- Insulates the coils from the iron in one slot of a motor's stator.
- Slot section, by radius from the motor's axis: 10.5 mm wide at 38.2, 17.6 mm wide at 51.3, straight flanks, 0.9 mm corners, a 3 mm mouth in the middle of the narrow side.
- The iron is 71.5 mm long. At each end lies a 3 mm plastic former with the same slot.
- Goes in endways before winding. A needle then lays 0.71 mm wire through the mouth, which must stay open.
- After winding, a plastic wedge with a 0.5 mm wall goes in endways and shuts the mouth. Its feet lie against the inside of the liner's narrow side and reach 4.5 mm from the middle.
- At least 3 mm over the surface from wire to iron at the ends, on a 600 V supply.
- Winding at up to 155 C; resin is added afterwards.
- 240,000 a year.

The section is the same from end to end, so the liner is an extruded profile, sawn to length; at 240,000 a year one die serves them all. PPSU bears 180 C, above the winding's 155.

The wall is 0.5 mm, with 0.03 mm of play to the iron, and the profile follows the slot's flanks and corners to leave the most room for copper. On the narrow side two flaps fold in behind the tooth tips and stop about 1.6 mm from the middle, which leaves the 3 mm mouth free for the needle. By themselves the flaps put only their own thickness, 0.5 mm of surface, between wire and tooth tip. The wedge's feet lap them by 2.9 mm and make it 3.4 mm, so the winding must not be put on the supply before its wedges are in.

Length is 77.5 mm: the iron plus 3 mm at each end, flush with the formers. With the wall's own thickness that makes 3.5 mm of surface from wire to iron.

The part in CadQuery (millimetres):

```python
"""Slot liner."""

from math import cos, radians, tan
import cadquery as cq

SHEET = 0.5  # with its varnish
SHEETS = 135  # stacks are built to height under pressure, a sheet more or less, and so hold 0.25 either way
STACK_LEN = SHEETS * SHEET
END_SHEETS = 4  # round sheets at each end of the stack, with the same slots
END_LEN = END_SHEETS * SHEET
IRON_LEN = STACK_LEN + 2 * END_LEN
DRAFT = 2
SLOTS = 12
TOOTH = 9.6
SLOT_FROM = 38.2
SLOT_TO = 51.3
SLOT_CORNER = 0.9
LINER_WALL, LINER_PLAY = 0.5, 0.03  # liners and wedges
FORMER_BASE = 3
LINER_PROUD, LINER_FLAP = FORMER_BASE, 3.7  # 3.5 of creepage from wire to iron at the stack's ends


def slope(length, angle=DRAFT):
    return length * tan(radians(angle))


SLOT_HALF_ANGLE = 180 / SLOTS


def slot_half_width(r):
    return slope(r, SLOT_HALF_ANGLE) - TOOTH / 2 / cos(radians(SLOT_HALF_ANGLE))


def slot_prism(inset, length):
    """The slot's room, smaller by inset on every side."""
    near, far, side = SLOT_FROM + inset, SLOT_TO - inset, inset / cos(radians(SLOT_HALF_ANGLE))
    near_half, far_half = slot_half_width(near) - side, slot_half_width(far) - side
    return (
        cq.Workplane("XY")
        .polyline([(near, -near_half), (far, -far_half), (far, far_half), (near, near_half)])
        .close()
        .extrude(length)
        .edges("|Z")
        .fillet(SLOT_CORNER - inset)
    )


length = IRON_LEN + 2 * LINER_PROUD
opening = 2 * (slot_half_width(SLOT_FROM) - LINER_FLAP)
liner = (
    slot_prism(LINER_PLAY, length)
    .cut(slot_prism(LINER_PLAY + LINER_WALL, length))
    .cut(
        cq.Workplane("XY", origin=(SLOT_FROM, 0, 0))
        .box(2 * LINER_WALL, opening, length, centered=(False, True, False))
    )
)

result = liner
```
